- Closes the back of an oil-filled underwater motor and houses its driver. The oil is 0.5 bar above the sea.
- Datum: the housing's rear rim, with z into the motor.
- Housing: 70 mm outside. Its bore is 64 mm to z = 10.5 and 62 mm from 13 to 32.5. Three M3 countersunk screws, evenly spaced, come in radially at z = 5.5; seen from behind with the motor level, one is at 3 o'clock.
- A pressed-in bearing carrier has its rear face at z = 32, and the cap must back it up. A screw head stands 4.6 mm behind that face.
- Driver: a potted block, 53 x 34 x 16 mm. Its ends are rounded to a circle of 53 mm, and a 12 mm hole in its middle passes the socket's wires.
- Connections: one M12 x 1 socket with a 10 mm stud, an M6 oil hose, an M6 bleed that is uppermost when the motor lies level, a zinc button on M6, and an inner M3 earth screw.
- 80 a year.

A round plug with a long spigot does three jobs: it seals the oil, backs the bearing carrier and makes room for the driver. It is turned from 6061 and hard anodised, except at the earth screw's seat and in the zinc button's thread, which stay bare: the coating insulates, and zinc protects only metal that it touches.

The spigot follows the bore's two diameters with 0.05 mm of play. Its O-ring lies in the 62 mm part and stands out to about 63 mm, so it passes the screw holes in the 64 mm mouth untouched. The spigot ends 0.1 mm short of the carrier, which therefore can't creep out.

The floor is 14 mm thick, enough for the socket's stud and for blind threads from both sides. Behind the carrier a cavity 54 mm across and 21.9 mm deep takes the driver and leaves 1.4 mm to the screw head.

Hose and bleed sit opposite each other, 22 mm from the axis, so oil enters low and air leaves high. The oil's push is only 150 N.

CAD program (build123d, mm):

```python
"""Thruster cap. Its outer face is z = 0, so the housing's rear rim lies at z = 4."""

import math
from build123d import *

LEAD = 0.5                      # lead-in chamfer
PLAY = 0.05                     # running and slip fits, off the shaft
COARSE = {2: 0.4, 3: 0.5, 4: 0.7, 5: 0.8, 6: 1, 8: 1.25, 12: 1.75}
SEAL_GROOVE = {1.5: (2, 1.15), 2: (2.65, 1.55), 3: (4, 2.35)}        # O-ring cord: groove width and depth
PORT = 12
BANJO_PORT = 6


def groove(d, z, cord, way=1, inside=False):
    """The four corners of an O-ring groove in the diameter d, in the order of rising (1) or falling (-1) z."""
    width, depth = SEAL_GROOVE[cord]
    floor, a, b = round(2 * d) / 2 + (2 * depth if inside else -2 * depth), z - way * width / 2, z + way * width / 2
    return [(d, a), (floor, a), (floor, b), (d, b)]


def polar(r, angle):
    return r * math.cos(math.radians(angle)), r * math.sin(math.radians(angle))


MOTOR_D = 70
CAP_FLOOR = 14
CAP_SCREW_Z = 9.5
CAP_SCREWS = (0, 120, 240)
THRUSTER_CAP = [(PORT, 0), (MOTOR_D, 0, 2), (MOTOR_D, 4), (64 - PLAY, 4), (64 - PLAY, CAP_FLOOR, -LEAD), (62 - PLAY, CAP_FLOOR), *groove(62 - PLAY, 25, 2), (62 - PLAY, 35.9, -1), (54, 35.9),
                (54, CAP_FLOOR), (PORT, CAP_FLOOR)]
CAP_FEED = (0, 22)
CAP_BLEED = (0, -22)
CAP_ANODE = (-23, 0)
CAP_EARTH = (9, -21)
X = Vector(1, 0, 0)
Z = Vector(0, 0, 1)


def at(origin=(0, 0, 0), z=Z, x=None):
    """A place whose own z points along z."""
    return Location(Plane(origin, z_dir=z, x_dir=x))


def radial(r, angle, z):
    """A place on a cylinder, looking outward."""
    return at((*polar(r, angle), z), polar(1, angle), Z)


def corners(points):
    """For each point: where its corner begins, the middle of its round (or None), and where it ends."""
    for before, here, after in zip([points[-1], *points[:-1]], points, [*points[1:], points[0]]):
        p, size = Vector(here[:2]), here[2] if len(here) > 2 else 0
        a, b = (Vector(before[:2]) - p).normalized(), (Vector(after[:2]) - p).normalized()
        half = math.acos(max(-1, min(1, a.dot(b)))) / 2
        back = size / math.tan(half) if size > 0 else -size
        yield p + a * back, p + (a + b).normalized() * (size / math.sin(half) - size) if size > 0 else None, p + b * back


def outline(points):
    """The face inside the points, with their rounds and chamfers."""
    edges, turns = [], list(corners(points))
    for (start, middle, end), (following, _, _) in zip(turns, [*turns[1:], turns[0]]):
        if middle is not None:
            edges.append(Edge.make_three_point_arc(start, middle, end))
        edges += [Edge.make_line(a, b) for a, b in ((end if middle is not None else start, end), (end, following)) if (a - b).length > 1e-6]
    face = Face(Wire(edges))
    return face if face.normal_at().Z > 0 else -face


def half_section(profile):
    """What a turned piece is revolved from."""
    return Plane.XZ * outline([(p[0] / 2, *p[1:]) for p in profile])


class Bored(BasePartObject):
    """A hole of any steps (diameter, depth), down from each location."""

    def __init__(self, steps):
        tool = Solid.revolve(half_section([(0, 0), *[(p[0], -p[1], *p[2:]) for p in steps], *([(0, -steps[-1][1])] if steps[-1][0] else [])]), 360, Axis.Z)
        super().__init__(tool, mode=Mode.SUBTRACT)


def Drilled(d, depth, point=False):
    return Bored([(d, 0), (d, depth), *([(0, depth + 0.3 * d)] if point else [])])


def Tapped(d, depth, pitch=None, pilot=None):
    """A blind thread, with the core hole three pitches deeper or down to pilot."""
    pitch = pitch or COARSE[d]
    core, pilot = round(d - pitch + 0.001, 1), pilot or depth + 3 * pitch
    return Bored([(d, 0), (d, depth), (core, depth), (core, pilot), (0, pilot + 0.3 * core)])


def level(points, z, way=Z):
    """Places at the height z, looking up or down."""
    return [at((x, y, z), way, X) for x, y in points]


def anode_seat():
    return Tapped(6, 5.5, pilot=7)


with BuildPart() as cap:
    revolve(half_section(THRUSTER_CAP), Axis.Z)
    with Locations(*[radial(32, a, CAP_SCREW_Z) for a in CAP_SCREWS]):
        Tapped(3, 6)
    with Locations(*level([CAP_FEED, CAP_BLEED], CAP_FLOOR)):
        Drilled(BANJO_PORT, CAP_FLOOR)
    with Locations((*CAP_EARTH, CAP_FLOOR)):
        Tapped(3, 7.5)
    with Locations(*level([CAP_ANODE], 0, -Z)):
        anode_seat()

result = cap.part
```
